To load a turntable safely, its axis is held by a pin that slides 10 mm in a 10 mm reamed bore, 62 mm long. Measured from the bore's front end with the pin engaged: the socket's mouth lies 9 mm in front, is 10.1 mm wide, and needs at least 6 mm of engagement; drawn, the pin must clear it by 2 mm. A hand lever with an M4 stud and a 5 mm shoulder stands at 22 mm and turns the pin by 150 degrees as it slides. A spring plunger with a 3.5 mm ball at 36 mm must hold both end positions. A switch centred at 51 mm, 5 mm across, must see the pin only when it is drawn. The worst torque is 150 N m at 123 mm radius. Two a table, 60 a year, indoors and handled.

The socket pushes with 150 / 0.123 = 1,220 N. Its bending, 15,250 N mm at the bore's mouth, halves to 7,260 at the lever's hole, where 31 mm³ of section modulus gives 235 MPa. Hardened 420 stainless carries this easily, and resists wear from the ball and rust from hands. The ends are turned, the pin is hardened, and the shank is ground to slide with 0.05 mm of play.

It reaches 16 mm in front of the bore, so it enters the socket by 7 mm and draws back 3 mm clear. Its rear end lies at 42 mm engaged, well short of the switch, and at 52 mm drawn, past the switch's centre.

A cross thread takes the lever on a small spot face. Two 3 mm dimples, 10 mm apart along the pin and 150 degrees apart round it, meet the plunger's ball at the two ends of travel. A 1 mm chamfer leads the tip in.

The part in CadQuery (millimetres):

```python
"""Lock pin."""

from math import radians, tan
import cadquery as cq

DRILL_POINT = 140
LEVER_AT = 22
LEVER_SWING = 75
LOCK_TRAVEL = 10
LEVER_D = 5
LEVER_SEAT = 4.2
PIN_D, PIN_TIP, PIN_END = 9.95, -16, 42       # each pin enters 7 and draws back 3 clear
PLUNGER_AT = 36
DIMPLE_D = 3

DIMPLES = [(180 + LEVER_SWING, PLUNGER_AT), (180 - LEVER_SWING, PLUNGER_AT - LOCK_TRAVEL)]      # shot, drawn

part = (
    cq.Workplane("XY", origin=(0, 0, PIN_TIP))
    .circle(PIN_D / 2)
    .extrude(PIN_END - PIN_TIP)
    .faces("<Z").chamfer(1)
    .faces(">Z").chamfer(0.5)
)

seat = cq.Workplane("YZ", origin=(LEVER_SEAT, 0, LEVER_AT)).circle((LEVER_D + 0.5) / 2).extrude(2)
lever_hole = cq.Workplane("YZ", origin=(0, 0, LEVER_AT)).circle(4 / 2).extrude(PIN_D, both=True)
part = part.cut(seat).cut(lever_hole)

r, depth = 1 / 2, 1.5
dimple = (
    cq.Workplane("XZ", origin=(PIN_D / 2, 0, 0))
    .polyline([
        (0, 0),
        (0, DIMPLE_D / 2),
        (r - DIMPLE_D / 2, r),
        (-depth, r),
        (-depth - r / tan(radians(DRILL_POINT / 2)), 0),
    ])
    .close()
    .revolve(360, (0, 0), (1, 0))
)
for angle, z in DIMPLES:
    part = part.cut(dimple.rotate((0, 0, 0), (0, 0, 1), angle).translate((0, 0, z)))

result = part
```
